Each suction bar of a board gripper hangs on two sprung rods and must be free to rock. This part links one rod to the bar; 160 are needed a year.

- Bar top: flat, 130 wide, with two lengthwise slots for M8 nuts, 35 either side of the middle.
- Rod end: 20 diameter, with a cross eye for a hardened pin, 8 x 60. The pin lies across the bar, 8.5 above its top, and the rod ends 7.5 below the pin's axis.
- The rod tilts 3.1° either way along the bar, and one of each pair also slides 1 mm either way.
- A 28 mm spring seat on the rod stays 17.5 above the bar and tilts with it.
- Pull: up to 500 N upwards. The pin must not work its way out.

The pin needs a seat on both sides of the rod, in less than 17.5 of height. One flat S235 block does it: 60 x 110 x 16, laser-cut. It leaves 1.5 under the spring seat, whose edge dips 14 x sin 3.1° = 0.8 when it tilts.

The rod stands in a window 24 x 20.4. Across the bar it has 0.2 a side, so it is guided. Along the bar it has 2 a side, for 0.4 of tilt and 1 of slide. In 16 mm plate a laser cut can stray by more than 0.2, so the window is cut 1 small all round and then milled to size.

The pin's hole runs across the whole width and is reamed to 7.98 from both ends, for a press fit. Above the pin 3.5 mm of steel remains, ample for 500 N spread over 20 mm on each side. The two M8 screws, 35 off the middle, pass just beyond the pin's ends, so once tightened they also lock it in. The block is zinc plated.

The part in build123d (millimetres):

```python
"""Hanger foot."""

from build123d import *

UP = (0, 0, 1)
FRONT = (0, -1, 0)
ON = (Align.CENTER, Align.CENTER, Align.MIN)
CLEAR = {4: 4.5, 5: 5.5, 6: 6.6, 8: 9, 10: 11, 12: 13.5}


def both(v):
    return (-v, v)


def grid(xs, ys):
    return [(x, y) for x in xs for y in ys]


DOWEL_UNDER = 0.02
BAR_SLOTS = both(35)
HANGER_FOOT_L, HANGER_FOOT_W, HANGER_FOOT_T, FOOT_WINDOW = 60, 110, 16, (24, 20.4)
PIVOT_D = 8
PIVOT_H = 8.5


def drill(points, way, d, depth):
    """Holes from the given points inward."""
    with Locations(*[Plane(p, z_dir=way) for p in points]):
        Cylinder(d / 2, depth, align=ON, mode=Mode.SUBTRACT)


with BuildPart() as foot:
    with BuildSketch():
        RectangleRounded(HANGER_FOOT_L, HANGER_FOOT_W, 12)
        SlotOverall(*FOOT_WINDOW, mode=Mode.SUBTRACT)
    extrude(amount=HANGER_FOOT_T)
    drill([(0, HANGER_FOOT_W / 2, PIVOT_H)], FRONT, PIVOT_D - DOWEL_UNDER, HANGER_FOOT_W)
    drill(grid([0], BAR_SLOTS), UP, CLEAR[8], HANGER_FOOT_T)

result = foot.part
```
